At the top of a mast, a hose pack 54 mm across lies over a curved steel band. Your part is the side guard that keeps it there. Two stand on each saddle, one on either side, so we need 120 a year, and one shape should serve both sides.

The datum is the centre of the band's curve. The band is 62 mm wide and 3 mm thick, with an outside radius of 216 mm. It runs from the mast side (180°) over the top to −20°, where the pack hangs free and swings.

One guard also joins the saddle to the mast. A steel sleeve, 76 mm in diameter, stands upright against its outer face. The sleeve's axis is 243 mm from the datum toward the mast, and it spans from 130 mm below the datum to 30 mm above.

The pack pulls with up to 200 N, also sideways. Weight up here makes the mast sway.

Both guards can be one flat blank, laser-cut from 3 mm S235 and welded to the band's edges.

The upper edge is an arc of 256 mm radius, with its centre moved 24 mm toward the mast. The guard therefore stands 64 mm above the band on the mast side, 39 mm at the top, and only 16 mm toward the free end. There the pack has to swing out without being bent over a high edge.

On the mast side the plate runs straight down to 130 mm below the datum. The sleeve thus touches it along its full 160 mm, which gives the weld its length.

Alone, the guard on the sleeve is too weak for the side pull. At the free end, 200 N acts 243 + 216 = 459 mm from the sleeve's axis, which makes 92 N m. Beside the weld only the flat plate bears this: 160 × 3²/6 = 240 mm³, so about 380 MPa, where S235 yields at 235 MPa. The other guard doesn't need stiffening, so the saddle's designer is asked to add one bar to each saddle, as a piece of its own, before the saddle is made. It is a flat bar of S235, 30 × 5 mm and about 450 mm long, welded on edge to this guard's outer face. It runs 5 mm above the straight lower edge, from the sleeve to where the band crosses that edge. At the sleeve its end is cut to the sleeve's round and welded to it, because a square end would touch only at its outer corner. At the free end its last 60 mm are tapered so that the pack can't catch. The bar alone (5 × 30²/6 = 750 mm³) then bears the pull at about 120 MPa, and adds only 0.5 kg. The blank stays flat and the same for both sides, so the model below is without the bar.

A large rounded window takes out weight and leaves at least 38 mm of plate inside the band. The lower corners are rounded by 15 mm, and all cut edges are broken by 0.25 mm, because hoses and hands touch them. The saddle is painted after welding.

The model, in CadQuery:

```python
"""Saddle cheek. It runs out toward the free end, where the pack swings."""

import math
import cadquery as cq

SHEET_T, DEBURR = 3, 0.25  # cut edges that a hand meets are broken by so much
HOSE_D = 54
SADDLE_R = 4 * HOSE_D
SADDLE_DROP = 40
SLEEVE_DROP = 170


def polar(radius, angle, about=(0, 0)):
    return (about[0] + radius * math.cos(math.radians(angle)), about[1] + radius * math.sin(math.radians(angle)))


def hull(discs, grow=0):
    """The outline drawn taut round discs (u, v, radius), which are listed anticlockwise; one with a negative radius dents it from outside."""
    pairs = list(zip(discs, [*discs[1:], discs[0]]))
    ways = [math.degrees(math.atan2(b[1] - a[1], b[0] - a[0]) - math.acos((a[2] - b[2]) / math.dist(a[:2], b[:2]))) for a, b in pairs]
    outline = cq.Workplane("XY").moveTo(*polar(discs[0][2] + grow, ways[-1], discs[0]))
    for k, (a, b) in enumerate(pairs):
        turn = (ways[k] - ways[k - 1]) % math.copysign(360, a[2])
        outline = outline.threePointArc(
            polar(a[2] + grow, ways[k] - turn / 2, a), polar(a[2] + grow, ways[k], a)
        ).lineTo(*polar(b[2] + grow, ways[k], b))
    return outline.close()


rear, foot = -SADDLE_R - HOSE_D / 2, SADDLE_DROP - SLEEVE_DROP
start, middle, end = [polar(SADDLE_R + 40, angle, (-24, 0)) for angle in (-10, 85, 180)]

part = (
    cq.Workplane("XY")
    .moveTo(*start)
    .threePointArc(middle, end)
    .lineTo(end[0], foot)
    .lineTo(rear + 40, foot)
    .close()  # on the sleeve's side, the saddle's stiffening bar is welded along the last line
    .extrude(SHEET_T)
    .edges("|Z")
    .filter(lambda e: e.Center().y < -1)
    .fillet(15)
)
part = part.cut(hull([(-125, 0, 40), (125, 20, 40), (0, 75, 100)]).extrude(SHEET_T))

result = part.faces("|Z").edges().chamfer(DEBURR)
```
